This seal closes the joint between an actuator's housing and its top cover. The unit must stand immersion to IP67, and some gear grease may reach the joint.

Sizes in mm, from the output axis in the plane of the joint:
- Housing rim: x from -102 to 65, y from -55 to 60. The land is 3 wide and widens to lugs that reach 4 from each screw's centre.
- Cover: same outline less 0.2; its land reaches 10 from the screw centres.
- Six M4 screws: x = -95, -32.5 and 58, at y = -47.5 and 52.5.
- Inside the lugs, at least 3 mm is free.
- Both faces are milled flat, without a groove.
- -28 to 60 °C; the cover is opened now and then to set switches.
- 2,000 a year.

Flat faces without a groove suit a flat gasket, and grease points to nitrile rubber. I take 1 mm sheet, to be squeezed to 0.8 mm when the screws are tight.

The outside follows the housing rim, and the band is 3 mm wide like the land, about the least that a steel-rule die cuts cleanly and that can be handled without tearing.

The screws need care. If the gasket followed the housing's lugs, only 1.75 mm of rubber would remain beside a 4.5 mm hole. I let it reach 5.5 mm from each screw's centre, which makes that web 3.25 mm. It overhangs the lug by 1.5 mm into free space and still lies under the cover's wider land.

All six screws pass through the rubber and so locate the gasket. They must come out before the cover can be lifted, and then nothing holds it: before the cover goes back on, the gasket must lie flat on the rim with its holes over the threads. A die for one simple outline is cheap, and moulding would gain nothing.

The part in CadQuery (millimetres):

```python
"""Top gasket."""

import cadquery as cq

LEFT = -102
RIGHT = 65
FRONT = -57
REAR = 60
RIM_FRONT = FRONT + 2
COVER_SCREWS = [(x, y) for y in (-47.5, 52.5) for x in (-95, -32.5, 58)]
SEAL_T = 1


def block(x0, x1, y0, y1):
    return (
        cq.Workplane("XY")
        .center((x0 + x1) / 2, (y0 + y1) / 2)
        .rect(x1 - x0, y1 - y0)
        .extrude(SEAL_T)
    )


def panel(x0, x1, y0, y1, r):
    return block(x0, x1, y0, y1).edges("|Z").fillet(r)


def notched(inset, reach, r):
    """The gasket's opening: the rim's outline, drawn in, which gives way to the six screws."""
    x0, x1, y0, y1 = LEFT + inset, RIGHT - inset, RIM_FRONT + inset, REAR - inset
    body = block(x0, x1, y0, y1)
    for x, y in COVER_SCREWS:
        body = body.cut(
            panel(
                x - reach - 20 * (x < -90),
                x + reach + 20 * (x > 50),
                y - reach - 20 * (y < 0),
                y + reach + 20 * (y > 0),
                reach - 0.5,
            )
        )

    def on_rim(edge):
        c = edge.Center()
        return min(c.x - x0, x1 - c.x, c.y - y0, y1 - c.y) < 0.01

    return body.edges("|Z").filter(on_rim).fillet(r)


outline = panel(LEFT, RIGHT, RIM_FRONT, REAR, 1)
opening = notched(3, 5.5, 1.5)
holes = cq.Workplane("XY").pushPoints(COVER_SCREWS).circle(4.5 / 2).extrude(SEAL_T)

result = outline.cut(opening).cut(holes)
```
